- Two of these hang each chain sheave from the top cross tie of a fork mast. There are two sheaves to a mast.
- Datum: the sheave's axis, with positive toward the rear.
- Sheave: 112 mm outside diameter and 30 mm wide, on a 20 mm pin whose grip over both lugs is 52 mm. The chain runs down 52 mm ahead of the axis and 52 mm behind it.
- Cross tie: a flat bar from -28 to -8 mm, whose lower edge is 65 mm and upper edge 145 mm above the axis. A bracket plate lies on top at 145 mm.
- Load on each lug: 8.4 kN straight down, at every pallet lift.
- Rain and chain oil. 480 a year.

The tie stands slightly ahead of the sheave's axis, so the lug is stepped to fit it. An arm 36 mm deep lies against the tie's rear face over its full 80 mm height. A shoulder below reaches 20 mm forward under the tie's lower edge. Welds on two faces then share the pull.

Laser-cut S355, 10 mm thick, leaves 32 mm between the lugs for the 30 mm sheave. On the 20 mm pin the load bears at 42 MPa. A 26 mm radius round the hole leaves 16 mm of steel on each side, which carries 26 MPa.

The arm ends 28 mm behind the axis, well inside the chain's run. Its top is level with the tie's, so the bracket plate can be welded to both.

The part in CadQuery (millimetres):

```python
"""Sheave lug."""

from math import acos, atan2, cos, hypot, sin
import cadquery as cq

SMALL_BUSH_BORE = 20
LUG_T = 10
LUG_R = 26
CHANNEL, TIE_T = (130, 50, 12), 20
INNER_MAST = (288, -1285)
INNER_MAST_Z = (1040, 2520)
INNER_BACK = INNER_MAST[1] + CHANNEL[0] / 2
INNER_TIE_H = 80
MAST_SHEAVE = (170, -1192, 2375)


def tangent_point(u, v, side):
    """Where the line from (u, v) touches the lug's round end, on its right (-1) or left (1)."""
    angle = atan2(v, u) + side * acos(LUG_R / hypot(u, v))
    return LUG_R * cos(angle), LUG_R * sin(angle)


_, y, z = MAST_SHEAVE
top, under = INNER_MAST_Z[1] - z, INNER_MAST_Z[1] - INNER_TIE_H - z
back = INNER_BACK - y
front = 28

result = (
    cq.Workplane("YZ")
    .moveTo(*tangent_point(front, under, -1))
    .lineTo(front, under)
    .lineTo(front, top)
    .lineTo(back + TIE_T, top)
    .lineTo(back + TIE_T, under)
    .lineTo(back, under)
    .lineTo(*tangent_point(back, under, 1))
    .threePointArc((0, -LUG_R), tangent_point(front, under, -1))
    .close()
    .moveTo(0, 0)
    .circle(SMALL_BUSH_BORE / 2)
    .extrude(LUG_T / 2, both=True)
)
```
